- Gives a toy robot's driven wheel its grip on wood, tile and laminate. It must not mark them.
- The axle runs 15 mm above the floor.
- Datum: the inner face of the wheel's flange. The rim is 24 mm in diameter there and tapers to 23.75 mm at 10.3 mm, then bevels off to its end at 10.8 mm.
- The flange is 27 mm in diameter and stops the tyre on one side. The other side is open.
- Load: about 3 N standing, 7 N if one wheel takes the whole toy. Drive torque up to 0.05 N m, both ways.
- Once the foot is open, it should be replaceable by hand.
- 120,000 a year.

Axle height fixes the outside at 30 mm. What remains is how to hold the tyre against 0.05 / 0.015 = 3.3 N at the tread without cement, since it has to come off by hand.

I stretch it on. The bore is 23.6 mm at the flange and 23.35 mm at the open side. That is 0.4 mm under the rim as far as its bevel, and the taper doubles as draft. Thermoplastic elastomer gives the grip and stretch, and is injection moulded without a curing step.

The section is about 3.2 mm thick and 10.8 mm wide, as wide as the rim. The tread is crowned by 0.1 mm a side toward the middle, so it touches there first. Its shoulders slope down to 28.3 mm, still above the flange, so the hard plastic never meets the floor.

The part in CadQuery (millimetres):

```python
"""Tyre, turned about x. The inner face of the wheel's flange, the brief's datum, lies at x = 4.8, and the open side at x = -6.
TYRE_W includes the wheel's 1.2 mm flange; the tyre itself is 10.8 wide."""

import cadquery as cq

TYRE_D = 30
TYRE_W = 12
RIM_D = 24


low, top = -TYRE_W / 2, TYRE_W / 2 - 1.2
tyre = (
    cq.Workplane("XY")
    .polyline([
        (top, (RIM_D - 0.4) / 2),
        (top, (TYRE_D - 1.7) / 2),
        (top - 1, (TYRE_D - 0.2) / 2),
        ((top + low) / 2, TYRE_D / 2),
        (low + 1, (TYRE_D - 0.2) / 2),
        (low, (TYRE_D - 1.7) / 2),
        (low, (RIM_D - 0.65) / 2),
    ])
    .close()
    .revolve(360, (0, 0, 0), (1, 0, 0))
)

result = tyre
```
